- Seals the lid of a robotic mower's electronics chassis against hose jets (IP66) for years, and again after the lid has been opened.
- It lies in a groove 3 mm deep and about 4.5 mm wide in the chassis rim. The lid's flat flange lands on the rim and closes the groove.
- The groove's inner edge follows an outline with corners at (-400, ±76), (-356, ±122), (82, ±122) and (120, ±56) mm, rounded to 14 mm.
- Fourteen screws outside the groove hold the lid, up to 130 mm apart. Flange and rim are plastic, the flange 3.5 mm thick, so the seal must not push them apart between screws.
- 0 to 50 °C, damp. 20,000 a year.

With screws up to 130 mm apart on a 3.5 mm plastic flange, the seal has to be soft before anything else. Silicone of 30 Shore A is, and it keeps its spring over years of squeeze.

The ring stands 3.8 mm high in the 3 mm groove, so the lid squeezes it by 21 per cent and then lands on the rim, which sets the squeeze for good. The section is a wedge, 3.1 mm wide at the foot and 1.6 mm at the top. The narrow top yields first and keeps the force low. Its area of 8.9 mm² fills about two thirds of the groove, which leaves room for the rubber to spread.

It is pressed to the groove's own outline in one piece. A cord cut to length would need a joint, and would have to be coaxed round eight corners.

The model, in build123d:

```python
"""Main seal."""

import math
from build123d import *

DRAFT = 0.012  # 0.7 degrees
TUB = [(-400, 76), (-356, 122), (82, 122), (120, 56)]  # right half at the rim
TUB_R = 14
RIM_Z = 143
SEAL_W = 4.6
SEAL_DEPTH = 3
SEAL_H = 3.8
SEAL_TAPER = 0.2


def both(half):
    """A closed outline from its right half, which runs from nose to tail."""
    return [(x, -y) for x, y in half] + [(x, y) for x, y in reversed(half) if y]


def outline(points, z, grow=0, r=0):
    """A polygon at height z, grown all round, with corners of radius r before growing."""
    corners = [Vector(x, y, z) for x, y in points]
    if sum(a.cross(b).Z for a, b in zip(corners, corners[1:] + corners[:1])) < 0:
        corners.reverse()
    bends = []
    for a, b, c in zip(corners[-1:] + corners[:-1], corners, corners[1:] + corners[:1]):
        u, v = (b - a).normalized(), (c - b).normalized()
        m, n = Vector(u.Y, -u.X), Vector(v.Y, -v.X)
        mitre, turn = (m + n) / (1 + m.dot(n)), math.copysign(r, u.cross(v).Z)
        centre = b - mitre * turn
        bends.append([centre + w * (turn + grow) for w in (m, mitre.normalized(), n)] if r else [b + mitre * grow])
    edges = []
    for bend, following in zip(bends, bends[1:] + bends[:1]):
        if r:
            edges.append(Edge.make_three_point_arc(*bend))
        edges.append(Edge.make_line(bend[-1], following[0]))
    return Wire(edges)


def prism(points, z0, z1, grow=0, slope=-DRAFT, r=0):
    """A drafted prism: the outline holds at z0, and grows by slope for each mm toward z1."""
    return Solid.make_loft([outline(points, z0, grow, r), outline(points, z1, grow + slope * abs(z1 - z0), r)], ruled=True)


with BuildPart() as seal:
    foot = RIM_Z - SEAL_DEPTH
    add(prism(both(TUB), foot, foot + SEAL_H, SEAL_W - 0.8, -SEAL_TAPER, TUB_R))
    add(prism(both(TUB), foot, foot + SEAL_H, 0.7, SEAL_TAPER, TUB_R), mode=Mode.SUBTRACT)

result = seal.part
```
